One block carries a leak tester's air circuit. In mm: x from its middle, y from its front, z from its underside.

- Plate below: M5 threads at (±42, 50 and 104); 5 mm dowels, 8 proud, at (±42, 78).
- Valves on top, 32 square: test (22.5, 20), vent (−22.5, 20), fill (22.5, 84). Each has a port in its middle, another 9 in front, and M4 screws at ±11.5 in x.
- Transducer on top: port (21, 107), M3 screws at ±10 in x.
- G1/8 ports: chamber line (a taper R1/8 elbow) at the right and sense tube at the left, both at y 11, z 27.5; silencer at the left.
- A 17 ml tank joins the middle ports of test and fill and the transducer.
- The front ports of test and vent join chamber line and sense tube. Vent's middle port leads to the silencer.
- The fill valve gets its air through its top; its front port stays shut.
- 110 kPa, leak-tight. Twenty a year.

The test valve, fill valve and transducer stand almost in a line, so one straight bore under them can be the tank. Drilled 14.5 mm from the rear and 110 mm long, less 8 mm of plug, it holds π/4 x 14.5² x 102 = 16.8 ml. Three 3 mm drillings drop into it from the valve and transducer seats.

The other space is a 5 mm gallery right across the front at z 27.5. Both its ends are ports, so it needs no plug, and two short drillings bring the test and vent valves to it. The silencer's passage comes in from the left at z 10, below the gallery, and meets a drilling under the vent valve. The tank's rear end is the only one to be plugged. The fill valve's front port meets plain metal.

A block of 95 x 126 x 35 mm holds all this. At twenty a year I mill and drill it from solid aluminium.

The part in build123d (millimetres):

```python
"""Manifold. Fill valve to tank, tank to the transducer's reference port, test valve to gallery, vent valve to silencer."""

import math
from collections import namedtuple
from build123d import *

Thread = namedtuple("Thread", "d pitch core clear head key counterbore", defaults=(0, 0, 0, 0))
M3 = Thread(3, 0.5, 2.5, 3.4, 5.5, 2.5, 6.5)
M4 = Thread(4, 0.7, 3.3, 4.5, 7, 3, 8)
M5 = Thread(5, 0.8, 4.2, 5.5, 8.5, 4, 10)
M16_FINE = Thread(16, 1.5, 14.5, key=8)
G1_8 = Thread(9.728, 0.907, 8.8)  # ISO 228 pipe thread
PORT_THREAD = 8.5
PORT_TAP, PORT_DRILL = PORT_THREAD + 3, PORT_THREAD + 5  # the tap's lead runs on past the full thread
DOWEL_SLIP = 5.1
DOWEL_PILOT, DOWEL_REAM, DOWEL_DRILL = 4.8, 9, 10.5
EDGE, CORNER, LEAD_IN = 0.5, 1, 0.3  # chamfer and corner radius of milled blocks; chamfer of hole mouths
POINT = math.tan(math.radians(31))  # height of a 118 degree drill point over its radius
NEST_W = 95
LINE_H, AIRWAY_D = 27.5, 3  # the test line's height over the base plate
MANIFOLD_W = NEST_W
MANIFOLD_D = 126
MANIFOLD_H = 35
MANIFOLD_SCREWS = [(x, y) for x in (-42, 42) for y in (50, 104)]
MANIFOLD_DOWELS = [(-42, 78), (42, 78)]
GALLERY_Y, GALLERY_D = 11, 5  # joins the test line, both front valves and the sense tube
VALVE_X, VALVE_Y, FILL_Y = 22.5, 20, 84
VALVE_SEATS = [(VALVE_X, VALVE_Y), (-VALVE_X, VALVE_Y), (VALVE_X, FILL_Y)]  # test, vent, fill
VALVE_SCREWS, VALVE_TAP, VALVE_DRILL = 23, 9, 11.5
TANK_Z = 15
TANK_L = 110
TANK_TAP = 13
VENT_Z, VENT_L = 10, 27
GAUGE_X, GAUGE_Y, GAUGE_SCREWS, GAUGE_TAP, GAUGE_DRILL = 21, 112, 20, 7.5, 9
GAUGE_SEAT_Y = -5
UP = (Align.CENTER, Align.CENTER, Align.MIN)
DOWN = (Align.CENTER, Align.CENTER, Align.MAX)
CUT = Mode.SUBTRACT
X, Y, Z = Vector(1, 0, 0), Vector(0, 1, 0), Vector(0, 0, 1)


def place(origin, z_dir=Z, x_dir=X):
    return Plane(origin=origin, x_dir=x_dir, z_dir=z_dir).location


def pair(pitch, middle=0):
    return middle - pitch / 2, middle + pitch / 2


def on_top(spots, z):
    return Locations(*[(x, y, z) for x, y in spots])


def beneath(spots):
    return Locations(*[place((x, y, 0), -Z) for x, y in spots])


def drilled(d, depth):
    """A blind hole that ends in the drill's point."""
    with Locations((0, 0, -depth)):
        Cylinder(d / 2, depth, align=UP, mode=CUT)
        Cone(0, d / 2, d / 2 * POINT, align=DOWN, mode=CUT)


def chamfered(d, depth):
    CounterSinkHole(d / 2, d / 2 + LEAD_IN, depth, 90)


def tapped(thread, depth, drill):
    chamfered(thread.d, depth)
    drilled(thread.core, drill)


def reamed(d, depth=DOWEL_REAM):
    chamfered(d, depth)
    drilled(DOWEL_PILOT, DOWEL_DRILL)


def rim(part, end):
    """The outer edges of the top (-1) or bottom (0) face."""
    return part.faces().sort_by(Axis.Z)[end].outer_wire().edges()


def manifold_holes(hand):
    """The manifold's holes from above, by kind."""
    test, vent, fill = seats = [(hand * x, y) for x, y in VALVE_SEATS]
    gauge = (hand * GAUGE_X, GAUGE_Y + GAUGE_SEAT_Y)
    return {
        "valve screws": [(a, y) for x, y in seats for a in pair(VALVE_SCREWS, x)],
        "gauge screws": [(x, gauge[1]) for x in pair(GAUGE_SCREWS, gauge[0])],
        "airways": {
            "gallery": ([(test[0], GALLERY_Y), (vent[0], GALLERY_Y)], MANIFOLD_H - LINE_H),
            "tank": ([test, fill, gauge], MANIFOLD_H - TANK_Z),
            "vent": ([vent], MANIFOLD_H - VENT_Z),
        },
    }


holes = manifold_holes(1)
with BuildPart() as manifold:
    with BuildSketch():
        with Locations((0, MANIFOLD_D / 2)):
            RectangleRounded(MANIFOLD_W, MANIFOLD_D, CORNER)
    extrude(amount=MANIFOLD_H)
    chamfer(rim(manifold, -1), EDGE)
    with on_top(MANIFOLD_SCREWS, MANIFOLD_H):
        Hole(M5.clear / 2)
    with beneath(MANIFOLD_DOWELS):
        reamed(DOWEL_SLIP)
    with on_top(holes["valve screws"], MANIFOLD_H):
        tapped(M4, VALVE_TAP, VALVE_DRILL)
    with on_top(holes["gauge screws"], MANIFOLD_H):
        tapped(M3, GAUGE_TAP, GAUGE_DRILL)
    for spots, depth in holes["airways"].values():
        with on_top(spots, MANIFOLD_H):
            drilled(AIRWAY_D, depth)
    with Locations(*[place((side * MANIFOLD_W / 2, GALLERY_Y, LINE_H), side * X, Y) for side in (-1, 1)]):
        tapped(G1_8, PORT_TAP, PORT_DRILL)
        Hole(GALLERY_D / 2, MANIFOLD_W / 2)
    with Locations(place((-MANIFOLD_W / 2, VALVE_Y, VENT_Z), -X, Y)):
        tapped(G1_8, PORT_TAP, PORT_DRILL)
        drilled(GALLERY_D, VENT_L)
    with Locations(place((VALVE_X, MANIFOLD_D, TANK_Z), Y)):
        tapped(M16_FINE, TANK_TAP, TANK_L)

result = manifold.part
```
